- Four of these sit between a server fan's flange and the plate below it, one near each corner. They take up the play of a snapped housing, so that the fan does not rattle.
- Gap in use: 2.5 mm. During assembly the fan is pushed 0.3 mm further.
- Wanted: 15 to 30 N from the four together.
- Room: from the cushion's centre it is 2.4 mm to a raised seat and 2.7 mm to a screw hole and to the air opening.
- It must stay in place on the plate while the fan is lowered on.
- Air at -10 to 70 °C, squeezed for years.
- 400,000 a year.

A soft pad that stays squeezed in warm air suggests EPDM rubber. I take self-adhesive sheet of 40 Shore A, which sticks to the plate before the fan arrives, and cut plain discs from it with a steel-rule die. There is no mould to pay for.

The disc is 4.5 mm across, just inside the 2.4 mm to the raised seat while it is free. Rubber keeps its volume, so at 2.5 mm high it swells to some 4.9 mm and leans lightly on the seat. That does no harm, as its other sides stay free. It is 3 mm thick, so the 2.5 mm gap squeezes it by 0.5 mm. With a modulus of about 2 MPa for this hardness and shape, each gives 2 × 15.9 × 0.5/3 = 5 N, and the four some 20 N.

The further 0.3 mm at assembly squeezes it to 2.2 mm, or 27%, for a moment. A 2.5 mm sheet would only touch and press with nothing.

The part in CadQuery (millimetres):

```python
"""Cushion. Self-adhesive rubber under a corner of the fan, drawn free. Squeezed to 2.5, the four press the fan up against the housing
and take up the play of its snaps, with about 20 N"""

import cadquery as cq

CUSHION_D = 4.5
CUSHION_T = 3

result = cq.Workplane("XY").circle(CUSHION_D / 2).extrude(CUSHION_T)
```
